Under a toy quadcopter's belly this part carries the battery and, below that, the camera. Datum: craft's centre, front toward -y, z = 0 on the belly.
- Bay in the belly: 29 mm wide, from y -21 rearward, roof at z 5.5. From y 28 rearward it is at least 32.2 mm wide, to make room for the door's hinge and catch.
- Screw bosses: x ±18.2, y ±15.5, for 1.4 mm thread-forming screws, which fix the camera too.
- Cell: 25 x 42 x 8.2 mm, 15 g, under a foam pad squeezed to 1.3 mm. It slides in from the rear and may get warm. Two 1.4 mm leads leave its rear end at x 6 to 8 and go down.
- Door: 1.6 mm pin at x 14.2, y 32; a barb hooks 0.8 mm behind a corner at x -13.6, y 32.5.
- Power socket: 5 x 7.2 mm at x 20.4, y 7.5, flush with the belly; it must not fall out. A 3 x 5.2 mm plug enters from below.
- Camera: 7 g, fixed at x ±8.4, y -8.5 and 13.5, z -15.5.
- 100,000 a year.

The cell has to slide past everything, so the cover is a smooth tray open to the rear, with 0.6 mm free on each side and a bevel on the floor's edge. Cell and squeezed pad make 9.5 mm, which puts the floor at z -4.

ABS with 1.1 mm walls is stiff enough to carry the camera and moulds without slides. Four posts, 3.1 mm at their tips, reach down 10.4 mm to the camera, which leaves air between the two. Twelve slots in the floor let heat out.

Four ears take the screws. A flange beside the tray covers the rim of the power socket and keeps it in its pocket, with a window for the plug, so the socket needs no fixing of its own against falling out. The lead leaves by a 4.2 mm slot open to the rear, so it lifts out with the cell. The pocket for the door's barb bulges outward, clear of the cell's way.

The model, in build123d:

```python
"""Battery cover. Here z = 0 lies 14 mm above the belly, so the belly is at z = -14."""

import math
from build123d import *

COVER_WALL = 1.1
DRAFT = 1.5
LEAD_IN = 0.3
BELLY = 14
PILOT_D = 1.1
CLEAR_D = 1.7
BOSS_D = 3.1
EAR = 1.1  # thickness of the ears and of the flange under the power socket
CELL = (25, 42, 8.2)  # 802540 pouch with its protection circuit
BAY_W, BAY_FRONT, BAY_ROOF = 29, -21, -8.5  # the cover's walls guide the cell from the mouth to the front
TRAY_BOTTOM, TRAY_REAR, TRAY_PLAY = -19.1, 34, 0.15
TRAY_FLOOR = TRAY_BOTTOM + COVER_WALL
TRAY_HALF = BAY_W / 2 - TRAY_PLAY
TRAY_FRONT = BAY_FRONT + TRAY_PLAY
TRAY_TOP = BAY_ROOF - 2 * TRAY_PLAY
TRAY_SCREW = (18.2, 15.5)
CELL_Y = BAY_FRONT + 1.5 + CELL[1] / 2
CELL_REAR = CELL_Y + CELL[1] / 2
DOOR_PIN = (14.2, 32)
DOOR_PIN_D = 1.6
DOOR_PLAY = 0.2
JAMB = (-13.6, 32.5)
LATCH_CATCH = 0.8
BATTERY_SOCKET = (20.4, 7.5)
POWER_SOCKET, POWER_PLUG = (5, 7.2, 7), (3, 5.2, 10)  # two poles, 2.0 mm pitch
LEAD_X, LEAD_SLOT_W, LEAD_BEND = 7, 4.2, 4.4  # the cell's lead leaves through a slot in the cover's floor, which the door shuts
CAMERA_Z = -30.5
CAMERA_SCREWS = [(x, y) for x in (-8.4, 8.4) for y in (-8.5, 13.5)]
CAMERA_SEAT = 1


def turned(profile):
    """A solid of revolution about Z through (radius, height) corners."""
    return Solid.revolve(Face(Wire.make_polygon([(r, 0, z) for r, z in profile])), 360, Axis.Z)


def slope(degrees):
    return math.tan(math.radians(degrees))


def boss(d, tip, root):
    """A drafted round boss, d across at its tip."""
    return turned([(0, tip), (d / 2, tip), (d / 2 + abs(root - tip) * slope(1), root), (0, root)])


def bore(d, mouth, end, lead=LEAD_IN):
    """The room of a plain hole with a lead-in at its mouth."""
    step = math.copysign(lead, end - mouth)
    return turned([(0, mouth), (d / 2 + lead, mouth), (d / 2, mouth + step), (d / 2, end), (0, end)])


def tapered(outline, wide, narrow, angle=DRAFT):
    """An outline drawn from one height to another, leaning in by angle."""
    face = outline.faces()[0].moved(Location((0, 0, wide)))
    face = face if face.normal_at().Z * (narrow - wide) > 0 else -face
    return Solid.extrude_taper(face, (0, 0, narrow - wide), angle) if angle else Solid.extrude(face, (0, 0, narrow - wide))


def oblong(length, width, radius=0, at=(0, 0)):
    with BuildSketch() as outline:
        with Locations(at):
            RectangleRounded(length, width, radius) if radius else Rectangle(length, width)
    return outline.sketch


def fin(length, width, tip, root, at=(0, 0), radius=0):
    """A drafted block or rib, length x width at its tip."""
    more = abs(tip - root) * slope(1)
    if radius:
        return Solid.make_loft([Pos(0, 0, z) * oblong(length + 2 * m, width + 2 * m, radius + m, at).wire() for z, m in ((root, more), (tip, 0))], ruled=True)
    block = Solid.make_wedge(length + 2 * more, abs(tip - root), width + 2 * more, more, more, length + more, width + more)
    return Pos(*at, root) * Rot(math.copysign(90, tip - root), 0, 0) * Pos(-length / 2 - more, 0, -width / 2 - more) * block


def prism(corners, width, plane=Plane.XZ):
    """A polygon in a plane, drawn out to both sides."""
    face = Face(Wire.make_polygon([plane.from_local_coords((a, b, -width / 2)) for a, b in corners]))
    return Solid.extrude(face, plane.z_dir * width)


def pattern(shapes, places):
    return [place * shape for place in places for shape in shapes]


def corners(x, y):
    return [Pos(sx * x, sy * y) for sx in (-1, 1) for sy in (-1, 1)]


def tray_outline(inset, rear):
    with BuildSketch() as outline:
        with Locations((0, (TRAY_FRONT + inset + rear) / 2)):
            Rectangle(2 * (TRAY_HALF - inset), rear - TRAY_FRONT - inset)
        fillet(vertices().group_by(Axis.Y)[0], 2.2 - inset)
    return outline.sketch


def tray_vents():
    return [fin(5, 1.5, TRAY_FLOOR + 0.5, TRAY_BOTTOM - 0.5, (x, y), 0.6) for x in (-7.5, 7.5) for y in (-16.5, -13, -3, 0.5, 4, 7.5)]


def tray_openings():
    """The lead's slot in the floor, and the window over which the cover holds the battery's socket in its pocket."""
    start = CELL_REAR + LEAD_BEND - 1.2
    slot = fin(LEAD_SLOT_W, 12, TRAY_FLOOR + 0.5, TRAY_BOTTOM - 0.5, (LEAD_X, start + 6), 1)
    return [slot, tapered(oblong(POWER_PLUG[0] + 0.9, POWER_PLUG[1] + 0.6, 0, BATTERY_SOCKET), -BELLY, -BELLY - EAR, 0)]


def jamb(wall):
    """The pocket in the cover's wall for the door's barb, outside the cell's way, or the bulge round it."""
    (x, y), deep, inner = JAMB, JAMB[0] - LATCH_CATCH - 0.3, COVER_WALL - TRAY_HALF
    if wall:
        return Face(Wire.make_polygon([(inner - 0.5, y - 4.3), (inner + 0.5, y - 4.3), (inner + 0.5, TRAY_REAR), (deep - wall, TRAY_REAR), (deep - wall, y - 2.2)]))
    return Face(Wire.make_polygon([(inner + 0.5, y - 3.9), (inner + 0.5, TRAY_REAR + 0.5), (x - 0.7, TRAY_REAR + 0.5), (x, y + 0.8), (x, y), (deep, y), (deep, y - 1.4)]))


pin_x, pin_y = DOOR_PIN
with BuildPart() as tray:
    add(tapered(tray_outline(0, TRAY_REAR), -BELLY, TRAY_BOTTOM, 1))
    fillet(tray.faces().sort_by(Axis.Z)[0].edges().sort_by(Axis.Y)[:-1], 1)
    add(tapered(tray_outline(0, TRAY_REAR), -BELLY, TRAY_TOP, 1))
    add([tapered(jamb(COVER_WALL), -BELLY, z, 1) for z in (TRAY_BOTTOM, TRAY_TOP)])
    # Four ears, and a flange under the battery's socket
    add(pattern([tapered(oblong(7, 4.6, 1.8, (0, 0)), -BELLY, -BELLY - EAR, 0)], corners(TRAY_SCREW[0] - 1.2, TRAY_SCREW[1])))
    add(tapered(oblong(POWER_SOCKET[0] + 7, POWER_SOCKET[1] + 8.6, 1.8, (BATTERY_SOCKET[0] - 2, BATTERY_SOCKET[1] + 2.6)), -BELLY, -BELLY - EAR, 0))
    add([tapered(outline, BAY_ROOF, TRAY_FLOOR, 0.7) for outline in (tray_outline(COVER_WALL, TRAY_REAR + 5), jamb(0))], mode=Mode.SUBTRACT)
    # The door's lower bearing, with room for its knuckle
    add(fin(4, 6, TRAY_FLOOR, BAY_ROOF, (pin_x, pin_y + 1.7)), mode=Mode.SUBTRACT)
    add(Pos(pin_x, pin_y) * boss(DOOR_PIN_D + 2.6, TRAY_BOTTOM, TRAY_FLOOR))
    add(Pos(pin_x, pin_y) * bore(DOOR_PIN_D + DOOR_PLAY, TRAY_FLOOR, TRAY_BOTTOM, 0.15), mode=Mode.SUBTRACT)
    # A lead-in for the cell on the floor's edge
    add(prism([(TRAY_REAR - 0.8, TRAY_FLOOR), (TRAY_REAR, TRAY_FLOOR - LEAD_IN), (TRAY_REAR, TRAY_FLOOR)], CELL[0] - 1, Plane.YZ), mode=Mode.SUBTRACT)
    posts = [Pos(*at) for at in CAMERA_SCREWS]
    add(pattern([boss(BOSS_D, CAMERA_Z + CAMERA_SEAT, TRAY_BOTTOM)], posts))
    add(pattern([bore(PILOT_D, CAMERA_Z + CAMERA_SEAT, CAMERA_Z + CAMERA_SEAT + 4.6, 0.2)], posts), mode=Mode.SUBTRACT)
    add(pattern([bore(CLEAR_D, -BELLY - EAR, -BELLY, 0.1)], corners(*TRAY_SCREW)), mode=Mode.SUBTRACT)
    add(tray_vents() + tray_openings(), mode=Mode.SUBTRACT)

result = tray.part
```
